To plug a drive into a running server, and to part it again, this lever must move its tray 5 mm against 59 N with well under 30 N of hand force. Seen from above, with its 3 mm pivot pin as zero and the tray's front face 8 mm ahead, the bay has two fixed lips, 1 mm thick, to work against: their edges are 10.9 mm to the right, their back faces 1.6 mm ahead when the tray is home, and they lie 10 to 13 mm above and below mid-height, with a 10 mm window behind each. The pin runs in two ears of 5 mm radius, 7.4 to 9.8 mm from mid-height. A catch 11 mm high holds the far end, with its back 4.7 mm ahead and its edge 54.6 mm to the left, and needs 1.5 mm of overlap; a spring's leg pushes forward 12 mm to the left. The lever opens 45 degrees, must pass the lips when open, and must bear 100 N at its end with the tray blocked. Yearly need: 200,000, V-0 rated.

The catch puts the tip 56.1 from the pivot. A toe that pulls at 13.2 at most gives 4:1 or better, so 59 N takes up to 15 N by hand.

Each cheek, 3 thick, is notched round its lip. The toe behind draws the tray in. The heel, 11.5 beside and 6.4 ahead of the pivot, meets the lip's front at 18 degrees and has pushed the tray out by about 6 at 45. The toes then clear the lips' edges by about 0.4.

The arm is a 2 mm face with two flanges that taper from 7.8 deep to 2.8, so the stress stays nearly even along them. Under 100 N it peaks near 75 MPa, which calls for PA6-GF30 V0, breaking at about 110. The tip stands back as a hook for a finger, and five vents let air through the face.

A rib meets the spring's leg. The upper cheek is counterbored for the pin's head; the lower has a 2.6 hole for the pin to bite in. The mould needs a slide at each cheek.

The part in FreeCAD (millimetres):

```python
"""Cam lever."""

import math

import FreeCAD as App
import Part
from FreeCAD import Vector

DRAFT = 1
MID_Z = 13
BEZEL_D = 31
EDGE_R = 0.6
PIVOT_X = 41.5
PIVOT_Y = 23
FACE_T = 2
WALL = 1.7
RIB_T = 1.2
PLAY = 0.2
EAR_R = 5
HUB_R, CHEEK_T, FACE_Y, HOOK_Y = 8.6, 3, BEZEL_D - PIVOT_Y, 1.6
HEEL, NOSE, BUTT = (11.5, 6.4), (10.9, FACE_Y), (13.2, -1)
TOE = [(6.5, -7.8, 0.6), (6.5, -5.4, 0.5), (11, -4.7, 5), (15.6, -2.7, 0.8), (15.4, -1.2, 1), (13.2, HOOK_Y, 0.4)]
NOTCH = [(9.9, HOOK_Y, 0.8), (8.1, 6, 1.2), (*HEEL, 0.4)]  # as wide as the lip and the free swing need
ARM_Z = 7
FLANGE_T = 3
ARM_DEEP = 7.8
TIP_DEEP = 2.8
TIP_BACK = 1
LEVER_VENTS, LEVER_VENT, LEVER_VENT_PITCH, LEVER_VENT_X = 5, (8.4, 7.6), 9.6, -26.6
HEAD_D, HEAD_H, HEAD_SUNK = 4.8, 1, 0.9
PIN_D = 3
KNURL_HOLE = 2.6
WIRE_D = 0.7
COIL_R = 2.3
LEG_L = 13
BUTTON_XS = (-34, -15)
CATCH = 1.5
CATCH_Y = 27.7
TIP_X, TONGUE_Y = BUTTON_XS[1] + 2 * PLAY - PIVOT_X, CATCH_Y - PLAY / 2 - PIVOT_Y  # the lever's tongue behind the catch


def outline(corners):
    """A face through corners (u, v), or (u, v, radius) where they are rounded."""
    points = [Vector(c[0], c[1], 0) for c in corners]
    ends, arcs = [], []
    for i, corner in enumerate(corners):
        point = points[i]
        if len(corner) == 2:
            ends.append((point, point))
            arcs.append(None)
            continue
        radius = corner[2]
        before = (points[i - 1] - point).normalize()
        after = (points[(i + 1) % len(points)] - point).normalize()
        half = before.getAngle(after) / 2
        reach = radius / math.tan(half)
        start, end = point + before * reach, point + after * reach
        middle = point + (before + after).normalize() * (radius / math.sin(half) - radius)
        ends.append((start, end))
        arcs.append(Part.Arc(start, middle, end).toShape())
    edges = []
    for i, arc in enumerate(arcs):
        edges.append(Part.LineSegment(ends[i - 1][1], ends[i][0]).toShape())
        if arc:
            edges.append(arc)
    return Part.Face(Part.Wire(edges))


def block(xs, ys, zs, taper=0):
    """A block between two x, two y and two z; with taper, its sides draw in from the first y to the second."""
    inset = (ys[0] - ys[1]) * math.tan(math.radians(taper))
    return Part.makeWedge(
        xs[0] + inset, ys[1], zs[0] + inset, zs[0], xs[0],
        xs[1] - inset, ys[0], zs[1] - inset, zs[1], xs[1],
    )


def around(middle, width):
    return middle - width / 2, middle + width / 2


def plate(plan, zs):
    """A level plate of the lever, which thins by its draft from the face backward."""
    return plan.extrude(Vector(0, 0, MID_Z)).common(block((-70, 30), (FACE_Y, -HUB_R - 1), zs, DRAFT))


def cheek_outline():
    return outline([(-HUB_R, FACE_Y, EDGE_R), (-HUB_R, -HUB_R, HUB_R), (3, -HUB_R, 8), *TOE, *NOTCH, (*NOSE, EDGE_R)])


end_x, back, cheek_zs = TIP_X + CATCH + 2 * PLAY, FACE_Y - FACE_T, (MID_Z - CHEEK_T, 2 * MID_Z)
flange = outline([(end_x + 1, FACE_Y), (end_x + 1, FACE_Y - TIP_DEEP), (-LEG_L, FACE_Y - ARM_DEEP, 10), (-4, -EAR_R, 5),
                  (3, -EAR_R, 5), (BUTT[0] - 1.5, 0), (NOSE[0] - 1, FACE_Y)])
face = outline([(end_x + PLAY, FACE_Y), (end_x, TONGUE_Y), (TIP_X, TONGUE_Y), (TIP_X + PLAY / 2, TIP_BACK, EDGE_R),
                (end_x + WALL, TIP_BACK, EDGE_R), (end_x + WALL + PLAY, back, EDGE_R), (0, back), (0, FACE_Y)])
end_wall = outline([(-HUB_R, FACE_Y, EDGE_R), (-HUB_R, back), (NOSE[0] - 1.5, back, 1), (BUTT[0] - FACE_T, BUTT[1]), BUTT, (*NOSE, EDGE_R)])

# upper half: end wall, cheek with toe and heel, arm flange, face with the tip, and a rib for the spring's leg
lever = end_wall.extrude(Vector(0, 0, MID_Z)).cut(plate(end_wall, cheek_zs))
lever = lever.fuse(plate(cheek_outline(), cheek_zs))
lever = lever.fuse(plate(flange, (ARM_Z - FLANGE_T, ARM_Z)))
lever = lever.fuse(plate(face, (-ARM_Z, ARM_Z)))
lever = lever.fuse(block(around(0.8 - LEG_L, RIB_T), (back, COIL_R + WIRE_D / 2), (-1, ARM_Z - 1), DRAFT))
lever = lever.fuse(lever.mirror(Vector(0, 0, 0), Vector(0, 0, 1))).removeSplitter()

for i in range(LEVER_VENTS):
    vent_x = LEVER_VENT_X + (i - (LEVER_VENTS - 1) / 2) * LEVER_VENT_PITCH
    vent = block(around(vent_x, LEVER_VENT[0]), (FACE_Y, back), around(0, LEVER_VENT[1]))
    vent = vent.makeFillet(1, [e for e in vent.Edges if e.BoundBox.YLength > FACE_T / 2])
    lever = lever.cut(vent)

# the pin's head is sunk in the upper cheek, and its knurl bites in the lower one
top, down = Vector(0, 0, MID_Z), Vector(0, 0, -1)
lever = lever.cut(Part.makeCylinder(KNURL_HOLE / 2, 2 * MID_Z, top, down))
lever = lever.cut(Part.makeCylinder((PIN_D + PLAY) / 2, MID_Z + ARM_Z + 1, top, down))
lever = lever.cut(Part.makeCylinder((HEAD_D + PLAY) / 2, HEAD_SUNK + HEAD_H, top, down))

result = lever
Part.show(result)
```
